To test the trip of a circuit breaker, the user presses a flush button with a pen, perhaps a metal one, and its far end turns a trip bar in a chamber with live parts and heaters at about 130 °C. On the button's axis, measured back from the panel's face, the panel's 4.2 mm bore ends at 8 mm, a sliding bar with an 11.6 mm wide slot has its face at 15.5 mm, and an 8.4 mm guide hole ends at 29.3 mm, with a return spring of 9 mm bore seated at 25.3 mm. The trip bar pivots 51.3 mm back and 3 mm above the axis, and its paddle, 14.5 mm long with its near side 1 mm above the axis, must turn at least 7° within 5 mm of travel, for an estimated 35 N on the button; 10,000 a year.

The button must turn a straight push into a sideways one, and keep the pen away from live metal. I make it as one solid piece 37 mm long, compression moulded in glass polyester, which insulates and keeps its shape beside the hot heaters.

The tip is a cone 4.6 mm high that grows from 0.7 to 3.95 mm in radius. It starts 0.2 mm past the paddle's end and 0.3 mm beside it. In 5 mm of travel it moves the paddle's edge about 3 mm, which at 14.5 mm of lever is about 12°, well past the 7° needed.

A 15 mm collar does three jobs. It rests against the panel's sleeve, takes the return spring, and after 5 mm lands on both sides of the 11.6 mm slot.

The rear stem is about 8 mm thick, to run inside the spring and fit the guide hole. The front stem is 4 mm and ends level with the panel. Both taper away from the collar, where the mould parts, so there is no undercut.

CAD program (CadQuery, mm):

```python
"""Test button. Pressed with a pen, its cone turns the trip bar.

Z runs toward the front from the collar's rear face, so the panel's face is at Z = 10.5.
The heights named below, such as DECK and FIELD, count from the back of the breaker.
"""

import cadquery as cq

DRAFT, SKIN, PLAY = 0.5, 2.5, 0.2
SPLIT = 68
DECK = 104
FIELD = 120
TRIP_BAR = (-94, SPLIT)
PADDLE_ARM = 14.5
BAR_FLOOR = DECK - SKIN - PLAY
DIAL_SEAT = BAR_FLOOR + SKIN
BUTTON_TRAVEL = 5
BUTTON_SEAT = DIAL_SEAT + BUTTON_TRAVEL


tip = TRIP_BAR[1] + PADDLE_ARM - PLAY - BUTTON_SEAT
button = (
    cq.Workplane("XZ")
    .polyline([(0, tip), (0.7, tip), (3.95, tip + 4.6), (4.15, 0), (7.5, 0), (7.5, SKIN), (0, SKIN)])
    .close()
    .revolve(360, (0, 0), (0, 1))
)
boss = (
    cq.Workplane("XY")
    .workplane(offset=SKIN)
    .circle(4 / 2)
    .extrude(FIELD - 0.7 - BUTTON_SEAT - SKIN, taper=DRAFT)
)

result = button.union(boss)
```
